This is the lower fixing of a curved chute that brings plug insulators to a machine's entry block. The chute's weight, about 0.6 kg, hangs on a support further up, and its overhang beyond that lifts this end with about 5 N. The datum is the middle of the chute's lower end: x upstream, y across, z up from the chute's floor.
- Two side rails, 2 mm thick, with outer faces at y ±11.6 and lower edges at z -4. The edges are straight for the first 20 mm and then curve upward.
- The seat on the entry block is level, at z -7, with a step wall at x 0. Beyond the wall the insulators run on in a lane 19.8 mm wide, in line with the chute, which is 19.2 mm wide inside.
- The support, 155 mm up the chute, holds it sideways within 0.5 mm each way.
- The chute's upper end, at x 620, takes the insulators from the bowl's outlet, a lane 18 mm wide in line with the chute.
- M3 threads in the seat at x 5.2 and 14.2, y -17.1. Their screws are driven from above. Past the other rail the seat is free for 40 mm.
- The chute must come off for cleaning and return to the same place.
- 30 a year; dry, clean parts.

Between the rails' edges and the seat there are 3 mm, so the foot is a 3 mm plate of 304, the usual partner for a welded and polished stainless chute. It is laser cut.

It is 19 mm long, because the rails' edges leave the flat after 20 mm and a longer plate would show a gap at the weld. It is set 0.2 mm back from the chute's end to clear the step wall, so its holes lie at 5 and 14 mm from its own edge.

Across, it spans both rails and runs on 11 mm past one of them as an ear. The two 3.4 mm holes lie in the middle of the ear. A 5.5 mm screw head then stands 2.75 mm clear of the rail, and the key goes straight down. Once tight, two screws keep the chute from turning. After cleaning, their holes let its lower end return up to 0.2 mm to either side. The lane is 0.3 mm wider than the chute on each side, so the insulators still meet no edge there.

The upper end does not return to the same place. With the foot 0.2 mm out one way and the support 0.5 mm the other, the chute swings by 0.7 mm in 150 mm, and its upper end lies 0.5 + 465 × 0.7 / 150 = 2.7 mm out. The outlet's lane leaves only 0.6 mm on each side, so a rail's end can stop the insulators. The foot must get a second 11 mm ear, past the other rail, and a 3 mm dowel in the middle of each ear, 34 mm apart. Their holes are drilled through foot and seat together, once the chute is in line with the outlet, and reamed for a press fit in the seat and 0.02 mm of play in the foot. The upper end then returns within 610 × 0.02 / 34 = 0.4 mm. Until that is done, the chute must be lined up with the outlet each time before its screws are tightened.

The part in CadQuery (millimetres):

```python
"""Core chute foot. Its origin is on its underside at its lower end: x 0.2, y 0, z -7 from the brief's datum."""

import cadquery as cq

CLEAR = {3: 3.4, 4: 4.5, 5: 5.5, 6: 6.6, 8: 9, 10: 11, 12: 13}  # clearance holes
WELD_GAP = 0.1
CHUTE_T = 2
CHUTE_FOOT_L, CHUTE_FOOT_T, CHUTE_FOOT_EAR, CHUTE_FOOT_SCREWS = 19, 3, 11, (5, 14)

floor = 19  # the width of the chute's floor
width = floor + 2 * WELD_GAP
half = width / 2 + CHUTE_T

chute_foot_holes = [(u, -(half + CHUTE_FOOT_EAR / 2)) for u in CHUTE_FOOT_SCREWS]

result = (
    cq.Workplane("XY")
    .box(CHUTE_FOOT_L, 2 * half + CHUTE_FOOT_EAR, CHUTE_FOOT_T, centered=False)
    .translate((0, -(half + CHUTE_FOOT_EAR), 0))
    .faces(">Z")
    .workplane(origin=(0, 0, 0))
    .pushPoints(chute_foot_holes)
    .hole(CLEAR[3])
)
```
